A 190 g lidar sits on top of our robot, and this part holds it down from below without rattle.

Two parallel beams, 10 mm high, have their inner faces 50 mm apart. Cross beams close the opening to 90 mm the other way. The lidar's flat base, 75 mm across, rests on the beams' tops. It has four M3 threads on a 36 x 36 mm square about the middle of the opening; a screw may enter 4 mm at most.

The beams' inner faces have 4.2 mm holes at mid-height, with counterbores 6.2 mm across and 1.5 deep. They lie at 10 mm pitch, with one on the opening's centre line. The beams can be fitted from each side.

A USB adapter, 24 x 30 x 12 mm, is taped underneath. Plugs enter its side 8.5 mm below its taped face, with grips 6 mm across, and must pass clear of your part. 1,000 a year, for indoor use.

Rattle goes if the lidar is clamped to the beams, not merely to this part. So the mount hangs between the beams and pulls the lidar down onto them.

It is an ABS tray, 49.8 mm square, with a 2.5 mm face and 1.9 mm walls. Three studs on each side enter the beams' holes. A 6.1 mm collar round each stud bears in the counterbore and takes the pull.

Four pads rise under the lidar's threads but stop 0.3 mm below the beams' tops. The screws close this gap, bend the mount upward and keep the joint loaded, by an estimated 170 N that is still to be tested for creep. From the screw head's seat to the lidar is 4.7 mm once the gap is closed, so an M3 x 8 screw enters 3.3 mm of the 4 allowed.

The tray's underside takes the adapter. Its walls end 5 mm below that surface, and the plug grips begin at 5.5 mm, so they pass beneath.

The part in CadQuery (millimetres):

```python
"""Lidar mount, with z = 0 at the beams' mid-height and the lidar toward +z. Its face lies 2.5 mm below the beams' tops, and four pads rise toward the lidar's tapped holes. Each stud bears by a collar in the beam's counterbore."""

from math import radians, tan
import cadquery as cq

GRID = 10
HALF = GRID / 2
DRAFT = 1
BEAM_DRAFT = 0.6
SHORT_BEAM = 50
M3_CLEAR = 3.4
SPIGOT_D, SPIGOT_LENGTH, LEAD = 6.1, 1.3, 0.3  # what centres a piece in a beam's counterbore, 0.1 of play
BAY = SHORT_BEAM
TRAY_FACE, TRAY_WALL, TRAY_FILLET, TRAY_PLAY = 2.5, 2, 0.6, 0.2
STUD_D, STUD_LENGTH = 4, 3.5
MOUNT_LENGTH = 50
MOUNT_DROP = 2.5
MOUNT_PAD = 7
MOUNT_DRAW = 0.3  # the lidar's screws spring the mount up by this, and so clamp the beams between lidar and studs with about 170 N
MOUNT_STUDS = (-20, 0, 20)
LIDAR_HOLES = [(x, y) for x in (-18, 18) for y in (-18, 18)]


def lean(depth, angle=DRAFT):
    return depth * tan(radians(angle))


def tray_room(length, drop=0):
    outline = cq.Sketch().rect(BAY - 2 * TRAY_WALL, length - 2 * TRAY_WALL).vertices().fillet(1)
    return (
        cq.Workplane("XY", origin=(0, 0, -HALF))
        .placeSketch(outline)
        .extrude(GRID - TRAY_FACE - drop, taper=DRAFT)
        .faces(">Z")
        .edges()
        .fillet(TRAY_FILLET)
    )


def tray(length, drop=0):
    """A panel one grid step deep, less drop, closed at +z."""
    plan = cq.Sketch().rect(BAY - TRAY_PLAY, length - TRAY_PLAY).vertices().fillet(0.8)
    upper = cq.Workplane("XY").placeSketch(plan).extrude(HALF - drop, taper=BEAM_DRAFT)
    lower = cq.Workplane("XY").placeSketch(plan).extrude(-HALF, taper=BEAM_DRAFT)
    return upper.union(lower).cut(tray_room(length, drop))


# a stud with its collar, along +x from inside the tray's wall
edge = BAY / 2
stud = (
    cq.Workplane("XY")
    .polyline(
        [
            (edge - TRAY_WALL / 2, 0),
            (edge - TRAY_WALL / 2, SPIGOT_D / 2),
            (edge + SPIGOT_LENGTH - LEAD, SPIGOT_D / 2),
            (edge + SPIGOT_LENGTH, SPIGOT_D / 2 - LEAD),
            (edge + SPIGOT_LENGTH, STUD_D / 2),
            (edge + STUD_LENGTH - 0.4, STUD_D / 2),
            (edge + STUD_LENGTH, STUD_D / 2 - 0.4),
            (edge + STUD_LENGTH, 0),
        ]
    )
    .close()
    .revolve(360, (0, 0, 0), (1, 0, 0))
)

part = tray(MOUNT_LENGTH, drop=MOUNT_DROP)
for side in (stud, stud.mirror("YZ")):
    for y in MOUNT_STUDS:
        part = part.union(side.translate((0, y, 0)))

pad = MOUNT_DROP - MOUNT_DRAW
pad_top = HALF - MOUNT_DRAW
hole_depth = pad + TRAY_FACE + 0.1
boss = cq.Solid.makeCone(MOUNT_PAD / 2 + lean(pad, 5), MOUNT_PAD / 2, pad, cq.Vector(0, 0, pad_top - pad))
bore = cq.Solid.makeCone(M3_CLEAR / 2, M3_CLEAR / 2 + lean(GRID / 2), hole_depth, cq.Vector(0, 0, pad_top - hole_depth))
holes = cq.Workplane("XY").pushPoints(LIDAR_HOLES)
part = part.union(holes.eachpoint(lambda loc: boss.moved(loc)))
part = part.cut(holes.eachpoint(lambda loc: bore.moved(loc)))

result = part
```
